This shell forms the back of a robot's head. The head is a smooth flattened ball, 354 mm across and 260 mm high; take its centre as datum.

Two 3 mm ABS front shells end at the middle plane and are joined to this one there for good. A neck closes the head from below and needs it open under a level 120 mm down. A lit circuit board, 230 x 114 mm with 30 mm corners and its middle 11 mm above the datum, goes in and out from behind for repair. Two blocks for the removable lid's screws will stand inside this shell at the sides, 50 mm long, and the board must pass between them. The lid continues the ball's shape.

The head carries little, but guests may push it with 75 N. It is painted to match the dress. 120 a year, indoors.

A half ball at 120 a year suits vacuum forming, but this one is deep: 177 mm under a mouth of 354 x 260 mm. Its surface is 2.3 times the mouth's (163,000 to 72,000 mm2), so 3 mm sheet would end at 1.3 mm on average. It takes 8 mm sheet, which leaves 3.5 mm on average, and a plug that evens the stretch. I use ABS because the front shells are ABS: they bond well and move alike with warmth. The 3 mm wall continues theirs, so the joint is flush inside and out and one rib can back both sides. A formed wall varies, so the first pieces are measured along the joint, and the inside is dressed to 3 mm there wherever it is thicker.

The piece is formed as a half ball, which draws off its tool freely, and is then trimmed. One cut, 120 mm below the centre, opens it for the neck. It meets the wall at a slant, and alone would leave a sharp edge of about 14 degrees inside, which is 1 mm thick only 4 mm further out. So the hole is trimmed upright to a radius of 69 mm, just outside the 68 mm at which the level cut meets the outer face. Its edge then has the wall's full thickness, and is within 18 degrees of square.

The other cut removes everything more than 100 mm behind the centre. It leaves an opening of about 285 x 208 mm at the inner face. The 230 x 114 mm board passes through it, and there is still room at both sides for the lid's blocks. What stays is a closed band round the opening, up to 100 mm deep, which keeps the shell in shape while the lid is off.

CAD program (OpenSCAD, mm):

```openscad
// Head back.

$fn = 240;

WALL = 3;
HEAD_R = 177;
HEAD_H = 130;
THROAT_R = 69;
HATCH_Y = 100;

eps = 0.01;

// The head's elliptical section, that far within its skin.
module head_section(depth = 0) {
    scale([(HEAD_R - depth) / (HEAD_H - depth), 1])
        circle(HEAD_H - depth);
}

// One side of the wall's section, open at the throat.
module wall_profile() {
    intersection() {
        difference() {
            head_section();
            head_section(WALL);
            translate([-eps, -HEAD_H - eps])
                square([THROAT_R + eps, HEAD_H + eps]);  // a square edge inside the neck
        }
        translate([0, -HEAD_H - eps])
            square([HEAD_R + eps, 2 * (HEAD_H + eps)]);
    }
}

difference() {
    rotate_extrude(angle = 180)
        wall_profile();
    translate([-HEAD_R, HATCH_Y, -HEAD_H - eps])
        cube([2 * HEAD_R, HEAD_R, 2 * (HEAD_H + eps)]);
}
```
